One of the two supports under a gauge's dial stands on the movement's brass plate. Please design it.

The plate is 1.5 mm thick and has a 4.0 mm hole for the post, countersunk at 90° to 4.8 mm on the underside. The dial's underside must sit 17.7 mm above the plate's top face. The dial is 0.8 mm aluminium, held by an M3 x 6 screw from above. Under the plate, a solid block ends 3 mm from the hole's centre. The post must never turn or work loose in a ship's vibration, and it is never removed. The only load is the screw's pull and the light dial. 10,000 a year.

Because the post is permanent and must not turn, it is riveted into the plate. That calls for ductile C260 brass, turned on an automatic lathe.

The body is 6 mm in diameter and 17.7 mm long. It leaves 1.5 mm of wall round the M3 thread and a 1 mm shoulder round the 4 mm foot. The thread hole is 6 mm deep, and the screw reaches 5.2 mm into it below the dial.

The foot is turned 2.3 mm long, so 0.8 mm stands out under the plate. Spinning it over fills the countersink and leaves a head 5 mm across and 0.45 mm high. That head stays 0.5 mm clear of the block.

CAD program (build123d, mm):

```python
"""Dial post."""

from build123d import *

UP = (Align.CENTER, Align.CENTER, Align.MIN)
DOWN = (Align.CENTER, Align.CENTER, Align.MAX)
M3 = 3
DIAL_Z = 32
DIAL_T = 0.8
SHELF_Z = 12
PLATE_T = 1.5
PILLAR_D = 6
TENON_D = 4
FOOT_L = 2.3
FLARE = 0.4
FOOT_HEAD_D = 5
FOOT_HEAD_H = 0.45
DIAL_TAP = 6
FRAME_Z = SHELF_Z + PLATE_T
POST_H = DIAL_Z - DIAL_T - FRAME_Z


def steps(z, *sizes):
    """Stacks cylinders (diameter, length) and cones (diameter, length, upper diameter) on the axis, upward from z."""
    for d, length, *upper in sizes:
        with Locations((0, 0, z)):
            if upper:
                Cone(d / 2, upper[0] / 2, length, align=UP)
            else:
                Cylinder(d / 2, length, align=UP)
        z += length


def bore(d, z0, z1):
    with Locations((0, 0, z0)):
        Cylinder(d / 2, z1 - z0, align=UP, mode=Mode.SUBTRACT)


def tenon(riveted):
    """A foot that is spun over into the countersink under the lower plate, and to a head beyond it."""
    Cylinder(TENON_D / 2, PLATE_T if riveted else FOOT_L, align=DOWN)
    if riveted:
        steps(-PLATE_T - FOOT_HEAD_H, (FOOT_HEAD_D, FOOT_HEAD_H), (TENON_D + 2 * FLARE, FLARE, TENON_D))


riveted = True

with BuildPart() as post:
    tenon(riveted)
    steps(0, (PILLAR_D, POST_H))
    bore(M3, POST_H - DIAL_TAP, POST_H)

result = post.part
```
